- Limits the swing of the lever in a weighing cell, and is set by hand until the lever's free play is centred on the sensor's null.
- Datum: the mid-plane of the lever's tab. The tab is 1.5 mm thick, and its end is 1.8 mm from the screw's axis.
- Wanted: 0.3 mm of free travel up and down.
- Frame: an M4 thread, 8.5 mm deep, whose mouth is 9 mm below the datum.
- A spring, 4.6 mm inside and 5.8 outside, stands on that mouth. Fitted, it is 6.5 mm long, and its friction keeps the setting.
- A screwdriver comes from above; 4 mm of radius is free.
- Force: below 1 N.
- A magnet's pot stands a few millimetres away.
- 20,000 a year.

One groove can stop the lever both ways, and turning the screw then moves both limits together. That is the adjustment wanted, so I need one screw instead of two.

The groove is 2.1 mm high: 1.5 mm of tab and 0.3 mm on each side. Its core is 3 mm across, which clears the tab's end by 0.3 mm, and the 6 mm collars overlap the tab by 1.2 mm.

The lower collar starts 2.5 mm below the datum and presses the spring to its 6.5 mm. The M4 thread below reaches 6.5 mm into the frame and leaves 2 mm of depth for setting. One turn moves the stop 0.7 mm. A slot 1.5 mm wide and 1.2 mm deep takes the driver.

So close to a magnet the screw must not be steel. Free-cutting brass is non-magnetic and turns quickly from bar, and the slot is milled afterwards.

The model, in CadQuery:

```python
"""Stop screw."""

import cadquery as cq

SLOT_Z = 38
LEVER_Z = 47
STOP_GAP = 0.3
TAB_T = 1.5
STOP_SPRING = (0.6, 5.8, 3, 9.5, 6.5)


def turned(profile):
    """Radius and height, revolved about z."""
    return cq.Workplane("XZ").polyline(profile).close().revolve(360, (0, 0, 0), (0, 1, 0))


GROOVE_Z, STOP_SEAT = TAB_T / 2 + STOP_GAP, SLOT_Z + STOP_SPRING[-1] - LEVER_Z
STOP = [(1.6, -15.5), (2, -15.1), (2, STOP_SEAT), (3, STOP_SEAT), (3, -GROOVE_Z), (1.5, -GROOVE_Z), (1.5, GROOVE_Z), (3, GROOVE_Z), (3, 7)]
DRIVER_SLOT = (1.5, 1.2)
profile = STOP

slot_width, slot_depth = DRIVER_SLOT
driver_slot = (
    cq.Workplane("XY", origin=(0, 0, profile[-1][1]))
    .rect(3 * profile[-1][0], slot_width)
    .extrude(-slot_depth)
)
screw = turned([(0, profile[0][1]), *profile, (0, profile[-1][1])]).cut(driver_slot)

result = screw
```
